This is the front half of a toy robot's pelvis, which joins two swinging legs to the torso. Datum: centreline, hip height, seam with the rear half; sizes in mm.

- Hip pin: 5 diameter, across, 10 ahead of the seam; slips through.
- Link pin: 5 diameter, across, 4 below the hips and 22 ahead; must not move.
- Rocker: 3.6 thick, 9.25 bore, turns 14° each way about the fore-and-aft axis at the datum and slides 0.5 forward.
- Pushrods: their lower eyes snap from the front over two balls on the rocker, 9.5 to each side, 10.3 above and 5.3 ahead of its centre. They reach 2 ahead of the balls' centres and must not come off.
- Thigh sockets: 9.4 diameter, enter both sides at the seam and swing 3.1 up and down.
- Torso floor: 1.7 thick, underside 18.8 above the hips, opening 34.6 wide at its front end and 35.2 at the seam, reaching 21.3 ahead of the seam.
- Torso's belt plate: hangs in front of the pelvis, its back 21.2 ahead of the seam. Its foot is 7 above the hips and 19.6 wide; it widens to 35.2 at 14.7 above the hips.
- The rear half's screw, 2.3 diameter, arrives 16 above the hips, through a 7.4 boss that ends 8 ahead of the seam. Two holes in that half, 9 below the hips and 7 to each side, take 1.8 rim pins.
- A two-wire lead with its plug on must enter each side, 8.2 above the hips and 10 ahead of the seam. Its cores are 0.9 thick.
- Loads: 91 N at each end of the link pin, 49 N up or down on the rocker.
- 200,000 a year.

The two pins must stay parallel, so I put the seam behind both. Their bores are then whole rounds in one piece, formed by slides in the mould. ABS suits the pressed pin and the tapping screw.

- The hip bore is 5.06 mm for a slip fit, the link bore 4.96 mm for a press fit.
- The walls are 1.6 mm, but the flanks are thickened to about 2.8 mm round the pins. Less the bore's lead-in, the link pin then bears with 91 / (5 × 2.4) = 7.6 MPa.
- The rocker turns on a 9 mm post moulded with the front wall. It is cored, to avoid a thick lump, and reaches 5 mm past the seam so that the rear half can hold its end. A rib below and a short one above stiffen it almost up to the rocker.
- Notches open to the seam clear the thigh sockets. A 2.2 mm slit in each flank lets the lead be laid in sideways.
- Lugs above the torso's floor and a ledge below its belt plate trap the torso. The flanks are no wider than the floor's opening, so they do not reach under it.

The model, in build123d:

```python
"""Pelvis front. X runs to the toy's left from the centreline, Y up from the ground (the hips are at Y = 143) and Z forward from the seam."""

import math
from build123d import *

PELVIS_WALL = 1.6
DRAFT, PIN_DRAFT, SKIN_DRAFT = (math.tan(math.radians(a)) for a in (1.2, 1, 2))
SHUT_OFF = math.tan(math.radians(3.5))  # the lean of an opening's edge, beside which the mould's halves shut on each other
CORNER_R, ROOT_R = 0.75, 0.5  # the inside corners between walls, and the roots of bosses and ribs
FAR = 45  # beyond the outside of every shell
SCREW_L = 8
PILOT_D = 1.8
CLEAR_D = 2.5
WELL_D = 5
BOSS_D, WELL_BOSS_D, SPIGOT_D, SPIGOT_H, SEAT_H = 4.6, 7.4, 4, 1, 2.6
PILOT_L = SCREW_L + 0.6  # from under the head to the floor of its pilot hole
DOWEL_D, DOWEL_H, DOWEL_PLAY, DOWEL_BOSSES = 1.8, 2.2, 0.1, {True: 3, False: 3.8}  # rim pins keep each seam flush; the bosses under a pin and round its hole
LEAD_IN = 0.5  # at the mouth of a bearing
PLAY = 0.2
GRIP = 0.04
KNEE_Z = 94
THIGH_L = 49
HIP_Y = -2
HIP_Z = KNEE_Z + THIGH_L
LINK_AT = (-12, -4)  # the link's pivots from hip and knee, as far ahead as the pelvis reaches
STRIDE = 18
WAIST_Y = 161.8
APRON = [(150, 9.8, 25, 1, 1), (157.7, 17.6, 27.2, 8, 7), (161, 17.6, 28.3, 8, 7), (169, 17.6, 24, 8, 6)]  # the torso's belt plate: y, half width, then sizes not used here
DRIVE_R = 10  # the thigh's drive socket behind the hip axis
PELVIS_Y, PELVIS_W = HIP_Y + DRIVE_R, 17.6
PELVIS_FRONT = [(132, PELVIS_W, 26.3, 7, 1.5), (140, PELVIS_W, 27.6, 7, 1.5), (150, PELVIS_W, 29, 7, 2.8), (WAIST_Y - 0.1, PELVIS_W, 30, 7, 3)]
PELVIS_REAR = [(132, PELVIS_W, 8.5, 4, 2), (138, PELVIS_W, 10, 4, 2.5), (WAIST_Y - 0.1, PELVIS_W, 10.2, 5, 3.5)]
PELVIS_PLATE = [(11.3, 152), (9, 131.8)]
PELVIS_RIBS, PELVIS_DENT = [(141, 143.3), (136, 138.7)], [(12, 145), (16.2, 145), (16.2, 153.5), (12, 149.3)]
PELVIS_NECK = {True: 21, False: 5}  # depth of the neck inside the torso, front and rear
PELVIS_LUG = [(16.2, 163.8), (19.8, 163.8), (19.8, 165.6), (16.2, 165.6)]
PELVIS_SCREW, PELVIS_DOWELS = (0, 159, 8), [(-7, 134), (7, 134)]
POST_D, POST_L, FLANK_PAD = 9, 5, 3  # the rocker's post and how far it reaches into the rear half; the flank's thickness round the pins
FLANK_HOLE = (150.3, 19.8, 4.5)  # in the left flank: y, depth, diameter
HIP_PIN_D = 5
LINK_PIN_D = 5
LEAD_SLIT = 2.2
WIRE_UP = 8.2
ROCKER_R = 12.5
ROCKER_T = 3.6
ROD_BALL = (9.5, 10.3, 5.3)
END_PLAY = 0.12
ROD_GUARD = 8.5  # ribs that keep the pushrods' lower eyes on the rocker's balls
SOCKET_D = 9.4


def turn(point, angle):
    c, s = math.cos(math.radians(angle)), math.sin(math.radians(angle))
    return (point[0] * c - point[1] * s, point[0] * s + point[1] * c)


def polar(radius, angle, centre=(0, 0)):
    x, y = turn((radius, 0), angle)
    return (centre[0] + x, centre[1] + y)


def flip(outline):
    return [(-x, y) for x, y in reversed(outline)]


def whole(half):
    """A symmetric outline from its right half."""
    return [*half, *flip(half)]


def pair(*outlines):
    return [o for outline in outlines for o in (outline, flip(outline))]


def rect(x0, x1, y0, y1):
    return [(x0, y0), (x1, y0), (x1, y1), (x0, y1)]


def grown(outline, by):
    """The outline with each side moved outward."""
    n = len(outline)
    way = math.copysign(1, sum(outline[i - 1][0] * outline[i][1] - outline[i][0] * outline[i - 1][1] for i in range(n)))
    normals = [Vector(b[1] - a[1], a[0] - b[0]).normalized() * way for a, b in zip(outline, [*outline[1:], outline[0]])]
    moves = [(normals[i - 1] + normals[i]) * (by / (1 + normals[i - 1].dot(normals[i]))) for i in range(n)]
    return [(x + m.X, y + m.Y) for (x, y), m in zip(outline, moves)]


def polyhedron(*rings):
    polygons = [rings[0], rings[-1], *([a[i - 1], a[i], b[i], b[i - 1]] for a, b in zip(rings, rings[1:]) for i in range(len(a)))]
    return Solid(Shell([Face(Wire.make_polygon(p)) for p in polygons]))


def block(outline, root, tip, draft=DRAFT):
    """A drafted prism along Z that has this outline at its tip."""
    return polyhedron([(*p, tip) for p in outline], [(*p, root) for p in grown(outline, draft * abs(root - tip))])


def across(profile, x0, x1):
    """A prism along X of a profile in (y, z)."""
    return polyhedron(*([(x, *p) for p in profile] for x in (x0, x1)))


def peg(at, d, root, tip, draft=PIN_DRAFT):
    """A drafted round along Z that has this diameter at its tip."""
    length, plane = abs(root - tip), Plane((at[0], at[1], tip), z_dir=(0, 0, root - tip))
    return Solid.make_cone(d / 2, d / 2 + draft * length, length, plane) if draft else Solid.make_cylinder(d / 2, length, plane)


def tube(at, outer, inner, root, tip):
    """A drafted tube along Z that has these diameters at its tip."""
    return peg(at, outer, root, tip).cut(peg(at, inner - 2 * PIN_DRAFT * abs(root - tip), tip - math.copysign(1, root - tip), root))


def bar(start, end, d):
    way = Vector(end) - Vector(start)
    return Solid.make_cylinder(d / 2, way.length, Plane(start, z_dir=way))


def turned(profile, at=(0, 0), heading=90, angle=180):
    """A profile of (radius, length) revolved about a line in the parting face: the half above it, or all round."""
    section = Face(Wire.make_polygon([(*(a + b for a, b in zip(at, turn((length, r), heading))), 0) for r, length in profile]))
    return Solid.revolve(section, angle, Axis((*at, 0), (*polar(1, heading), 0)))


def spun(profile, at=(0, 0)):
    """A profile of (radius, z) revolved about Z."""
    return Solid.revolve(Face(Wire.make_polygon([(at[0] + r, at[1], z) for r, z in profile])), 360, Axis((*at, 0), (0, 0, 1)))


def bore(at, d, mouth, bottom, lead=LEAD_IN):
    """A straight hole along Z with a lead-in at its mouth."""
    step, r = math.copysign(1, bottom - mouth), d / 2
    return spun([(0, mouth - step / 10), (r + lead + 0.1, mouth - step / 10), (r, mouth + step * lead), (r, bottom), (0, bottom)], at[:2])


def slot(a, b, d, root, tip, draft=PIN_DRAFT):
    """A drafted slot with round ends about a and b."""
    heading = math.degrees(math.atan2(b[1] - a[1], b[0] - a[0]))

    def ring(r, z):
        p = [(*polar(r, heading + t, c), z) for c, t in ((b, -90), (b, 0), (b, 90), (a, 90), (a, 180), (a, 270))]
        return Wire([Edge.make_three_point_arc(*p[:3]), Edge.make_line(p[2], p[3]), Edge.make_three_point_arc(*p[3:]), Edge.make_line(p[5], p[0])])

    return Solid.make_loft([ring(d / 2, tip), ring(d / 2 + draft * abs(root - tip), root)], ruled=True)


def plate(outline, top, lean=(0, 0), bevel=(0.7, 1), inset=0, floor=0, draft=DRAFT):
    """An armour plate that stands on the parting: a leaning flat top, and a bevel (wide, deep) round it. With inset: the hollow under it."""
    cx, cy = ((min(v) + max(v)) / 2 for v in zip(*outline))
    wide = max(bevel[0] - inset / 2, 0.2)
    deep, top, floor = bevel[1] * wide / bevel[0], top - inset * math.hypot(1, *lean), floor - bool(inset)
    ring = lambda by, drop: [Vector(x, y, top - drop + lean[0] * (x - cx) + lean[1] * (y - cy)) for x, y in grown(outline, by - inset)]
    edge, under = ring(0, deep), ring(draft, deep + 1)
    return polyhedron(ring(-wide, 0), edge, [a + (b - a) * ((a.Z - floor) / (a.Z - b.Z)) for a, b in zip(edge, under)])


def row_at(rows, y, smooth=True):
    """The row at y, on curves that pass through the given rows and never overshoot them."""
    y = min(max(y, rows[0][0]), rows[-1][0])
    k = max(i for i in range(len(rows) - 1) if rows[i][0] <= y)
    rate = lambda i, c: (rows[i + 1][c] - rows[i][c]) / (rows[i + 1][0] - rows[i][0])
    h, out = rows[k + 1][0] - rows[k][0], []
    t = (y - rows[k][0]) / h
    for c, (a, b) in enumerate(zip(rows[k], rows[k + 1])):
        m = rate(k, c)
        p, q = (2 * m * n / (m + n) if m * n > 0 else 0 for n in (rate(max(k - 1, 0), c), rate(min(k + 1, len(rows) - 2), c))) if smooth else (m, m)
        out.append((1 + 2 * t) * (1 - t) ** 2 * a + t * t * (3 - 2 * t) * b + h * t * (1 - t) * ((1 - t) * p - t * q))
    return out


def row_inside(rows, y, inset, smooth=True):
    """The row at y of the surface that lies inset under the skin."""
    near = [(row_at(rows, y + inset * math.sin(t), smooth), inset * math.cos(t)) for t in (math.radians(a) for a in range(-90, 91, 9 if inset else 90))]
    pick = min if inset > 0 else max
    return [y, *(way * pick(way * r[c] - back for r, back in near) for c, way in ((1, -1), (2, 1), (3, 1))), *row_at(rows, y, smooth)[4:]]


def section(points, y, shear, degree):
    """A half section across Y at y: a smooth arch inside the points (x, z)."""
    poles = [(x, y + shear * (z - points[0][1]), z) for x, z in points]
    knots = [0] * degree + list(range(len(poles) - degree + 1)) + [len(poles) - degree] * degree
    return Wire([Edge.make_bspline(poles, knots, degree)])


def lofted(arches, ruled):
    """The solid under a loft of arches, shut by flat ends and a flat parting face."""
    skin = Shell.make_loft(arches, ruled)
    ends = [Face(Wire([*a.edges(), Edge.make_line(a @ 1, a @ 0)])) for a in (arches[0], arches[-1])]
    if ruled:
        base = [Face(Wire.make_polygon([a @ 0, a @ 1, b @ 1, b @ 0])) for a, b in zip(arches, arches[1:])]
    else:
        rims = skin.edges().sort_by(lambda e: (e @ 0.5).Z)[:2]
        base = [Face(Wire([*rims, *(Edge.make_line(a @ 1, a @ 0) for a in (arches[0], arches[-1]))]))]
    return Solid(Shell([*skin.faces(), *ends, *base]))


def facets(rows, inset=0, open_end=False, radius=1.2):
    """Half of a faceted body through rows (y, x0, x1, top, parting, chamfer across and deep at x0, the same at x1), with rounded creases."""
    stations = [rows[0][0] + inset, *(r[0] for r in rows[1:-1]), rows[-1][0] + (inset if open_end else -inset)]
    wires = []
    for k, y in enumerate(stations):
        _, x0, x1, top, base, *cuts = row_inside(rows, y, inset, False)
        base -= 0.5 * (inset > 0)
        a0, d0, a1, d1 = (max(c - 0.6 * inset, 0.5) for c in cuts)
        corners = [Vector(*p) for p in ((x0, base), (x0 + DRAFT * (top - d0 - base), top - d0), (x0 + a0 + DRAFT * (top - base), top),
                                        (x1 - a1 - DRAFT * (top - base), top), (x1 - DRAFT * (top - d1 - base), top - d1), (x1, base))]
        points = [corners[0]]
        for before, corner, after in zip(corners, corners[1:], corners[2:]):
            ease = [corner + (p - corner) * min(radius / (p - corner).length, 0.3) for p in (before, after)]
            points += [ease[0], corner, ease[1]]
        wires.append(section([(p.X, p.Y) for p in (*points, corners[-1])], y, DRAFT * ((k == 0) - (k == len(stations) - 1)), 2))
    return lofted(wires, True)


def union(first, *others):
    return first.fuse(*others) if others else first


def rounded(solid, where, radius=CORNER_R):
    """The solid with each edge rounded at whose middle the test holds."""
    return solid.fillet(radius, solid.edges().filter_by(lambda edge: where(edge @ 0.5)))


def coved(room, radius=CORNER_R):
    """A lofted room with the corner rounded in which its wall meets its floor."""
    return room.fillet(radius, [room.edges().filter_by(lambda edge: (edge @ 0.5).Z > room.center().Z).sort_by(Axis.Y)[0]])


def rooted(room, *bosses, above=3, longer=0, radius=ROOT_R):
    """A shell's room less these bosses and ribs, each rounded at its root on the wall."""
    rest = room.cut(*bosses).solid()
    return rest.fillet(radius, new_edges(room, *bosses, combined=rest).filter_by(lambda edge: (edge @ 0.5).Z > above and edge.length > longer))


def boxed(rows, floor=0):
    return [(y, -w, w, top, floor, a, d, a, d) for y, w, top, a, d in rows]


def boss(screw, well, floor=0):
    return peg(screw, WELL_BOSS_D, FAR, floor - screw[2]) if well else post(screw, floor + screw[2])


def post(at, face):
    """A screw boss, cored down to the wall that it stands on."""
    return peg(at, BOSS_D, FAR, face).cut(peg(at, 1.1, face - 1, face + 16))


def boss_end(screw, well, floor=0):
    """What of a boss stands beyond its half's parting or shoulder."""
    joint = screw[2]
    if not well:
        return [peg(screw, SPIGOT_D, floor + joint + 0.5, floor + joint - SPIGOT_H, 0)]
    return [peg(screw, WELL_BOSS_D, floor + 2, floor - joint)] if joint else []


def screw_holes(screw, well, floor=0):
    z = floor + (-screw[2] if well else screw[2])
    if not well:
        depth = PILOT_L - SEAT_H
        r, lean = PILOT_D / 2, PIN_DRAFT * depth / 2
        return spun([(0, z - 2), (1.2, z - 2), (1.2, z - SPIGOT_H), (r + lean, z - 0.6), (r - lean, z + depth), (0, z + depth)], screw[:2])
    socket, r = (SPIGOT_D + PLAY) / 2, CLEAR_D / 2
    return spun([(0, z - 1), (socket + 0.3, z - 1), (socket + 0.3, z), (socket, z + 0.3), (socket, z + SPIGOT_H), (r, z + SPIGOT_H), (r, z + SEAT_H),
                 (WELL_D / 2, z + SEAT_H), (WELL_D / 2 + PIN_DRAFT * (FAR - z), FAR), (0, FAR)], screw[:2])


def screw_bosses(screws, well, floor=0):
    """Finishes the screw joints of the half that is being built."""
    if ends := [end for s in screws for end in boss_end(s, well, floor)]:
        add(ends)
    add([screw_holes(s, well, floor) for s in screws], mode=Mode.SUBTRACT)


def dowel_bosses(places, pins, floor=0):
    return [peg(at, DOWEL_BOSSES[pins], FAR, floor - 1) for at in places]


def dowels(places, pins, floor=0, play=DOWEL_PLAY):
    """Gives the half that is being built its rim pins, or the holes for them."""
    r, tip = DOWEL_D / 2, floor - DOWEL_H
    if pins:
        add([spun([(0, floor + 0.5), (r, floor + 0.5), (r, tip + 0.4), (r - 0.35, tip), (0, tip)], at) for at in places])
    else:
        add([bore(at, DOWEL_D + play, floor, floor + DOWEL_H + 0.5, 0.3) for at in places], mode=Mode.SUBTRACT)


def pelvis_skin(front, inset=0):
    depth, top = PELVIS_NECK[front], PELVIS_LUG[-1][1]
    neck = facets(boxed([(y, PELVIS_W - 0.4, depth - 0.05, 1.5, 1.5) for y in (154, top)]), inset, open_end=True, radius=0.6)
    if inset < PELVIS_WALL:  # its rim leans
        neck &= block(rect(-FAR, FAR, 0, top - SHUT_OFF * (depth + 1)), -1, depth + 0.5, SHUT_OFF)
    if not front:
        body = facets(boxed(PELVIS_REAR), inset)
        return union(coved(body, ROOT_R) if inset == PELVIS_WALL else body, neck)
    behind_apron = whole([(APRON[0][1] + 0.2, APRON[0][0] - 0.15), (APRON[1][1] + 2.2, APRON[1][0] + 1.8), (APRON[1][1] + 2.2, 170)])
    body = union(facets(boxed(PELVIS_FRONT), inset), plate(whole(PELVIS_PLATE), 30.8, (0, 0.17), (1, 1.3), inset))
    step = rounded(block(grown(behind_apron, inset), FAR, depth - inset, PIN_DRAFT), lambda p: p.Z < depth + 1 and p.Y < APRON[1][0], ROOT_R + inset)
    return union(body.cut(step), neck)


def flank_notches(front):
    """Open to the seam in both flanks: where the thighs' drive sockets swing, and the slits into which the motors' leads are laid."""
    deep = SOCKET_D / 2 + 0.45 + rocker_float(STRIDE) * front
    swing, y = DRIVE_R * math.sin(math.radians(STRIDE)) + SOCKET_D / 2 + 0.45, HIP_Z + WIRE_UP
    way = [(HIP_Z - swing - 0.1, -1), (HIP_Z - swing, 2.6), (HIP_Z - swing + 2.8, deep), (HIP_Z + swing - 2.8, deep), (HIP_Z + swing, 2.6), (HIP_Z + swing + 0.1, -1)]
    slits = [block(o, -1, DRIVE_R + LEAD_SLIT / 2, SHUT_OFF) for o in pair(rect(14, 20, y - LEAD_SLIT / 2, y + LEAD_SLIT / 2))]
    return [across(way, s * 14, s * 20) for s in (1, -1)] + slits * front


def pelvis_bores(s):
    """Bores across the front half, which side cores form: a slip fit for the hip pin, a press fit for the link pin."""
    bores = [bar((14.3, *FLANK_HOLE[:2]), (FAR, *FLANK_HOLE[:2]), FLANK_HOLE[2])] * (s > 0)
    for y, z, d, start in ((HIP_Z, DRIVE_R, HIP_PIN_D + 0.06, 1.2), (HIP_Z + LINK_AT[1], DRIVE_R - LINK_AT[0], LINK_PIN_D - GRIP, 0)):
        r, mouth = d / 2, PELVIS_W - DRAFT * z
        bores.append(Pos(0, 0, z) * turned([(0, start), (r, start), (r, mouth - 0.4), (r + 0.7, mouth + 0.3), (r + 0.7, FAR), (0, FAR)], (0, y), 90 - s * 90, 360))
    return bores


def post_core(by=0):
    return peg((0, HIP_Z), POST_D - 3.4 + 2 * by, -POST_L - 1, PELVIS_FRONT[1][2] + 0.5 + by, PIN_DRAFT / 2)


def pelvis_half(front):
    centre = (0, HIP_Z)
    with BuildPart() as half:
        add(pelvis_skin(front))
        add([block(o, 0, 13 if front else 3, PIN_DRAFT) for o in pair(grown(PELVIS_LUG, -0.1))])
        room, screw_boss, inside = pelvis_skin(front, PELVIS_WALL), boss(PELVIS_SCREW, not front), dowel_bosses(PELVIS_DOWELS, front)
        if front:
            add([plate(o, 27.7, (lean, 0.16), (0.5, 0.7), floor=19) for y0, y1 in PELVIS_RIBS for o, lean in zip(pair(rect(9.5, 16.2, y0, y1)), (-0.2, 0.2))])
            add([block(o, 31, 24, 0.03).cut(facets(boxed(PELVIS_FRONT), 0.5)) for o in pair(PELVIS_DENT)], mode=Mode.SUBTRACT)
            pads = [block(o, FAR, SOCKET_D / 2, PIN_DRAFT) for o in pair(rect(PELVIS_W - FLANK_PAD, 20, 130, HIP_Z + 4.5))]
            guards = [slot(*((ball.X, ball.Z) for ball in (rocker_ball(s, -STRIDE), rocker_ball(s, STRIDE))), 1.2, FAR, ROD_GUARD) for s in (1, -1)]
            keel, stub = (block(rect(-0.6, 0.6, *span), FAR, ROCKER_T / 2 + rocker_float(STRIDE) + END_PLAY, PIN_DRAFT / 2) for span in ((130, HIP_Z), (HIP_Z, HIP_Z + 6.5)))
            room = rooted(rooted(room, screw_boss, *pads, *guards, above=SOCKET_D), keel, longer=20)
            inside += [peg(centre, POST_D, FAR, -POST_L, 0.6 * PIN_DRAFT), stub]
        else:  # a ring takes the post's end and keeps the rocker on it
            ring = tube(centre, POST_D + 3.2, POST_D + PLAY, FAR, ROCKER_T / 2 + END_PLAY)
            room = rounded(rooted(room, screw_boss, above=2).cut(ring).solid(), lambda p: p.Z > POST_L + 2 and math.dist((p.X, p.Y), centre) < POST_D / 2 + PLAY)
        add(room.cut(*inside), mode=Mode.SUBTRACT)
        add(flank_notches(front), mode=Mode.SUBTRACT)
        screw_bosses([PELVIS_SCREW], not front)
        dowels(PELVIS_DOWELS, front)
        if front:
            r = POST_D / 2
            add(spun([(0, 1), (r + 0.04, 1), (r - 0.01, LEAD_IN - POST_L), (r - LEAD_IN, -POST_L), (0, -POST_L)], centre))
            add(post_core(), mode=Mode.SUBTRACT)
    return half.part


def rocker_tilt(stride):
    return -math.degrees(math.asin(DRIVE_R * math.sin(math.radians(stride)) / ROCKER_R))


def rocker_float(stride):
    """How far the thighs' sockets draw the rocker forward on its post."""
    return DRIVE_R * (1 - math.cos(math.radians(stride)))


def rocker_ball(s, stride):
    x, z = turn((s * ROD_BALL[0], ROD_BALL[1]), rocker_tilt(stride))
    return Vector(x, PELVIS_Y - rocker_float(stride) - ROD_BALL[2], HIP_Z + z)


with BuildPart() as half:
    add(pelvis_half(True))
    add(pelvis_bores(1) + pelvis_bores(-1), mode=Mode.SUBTRACT)

result = half.part
```
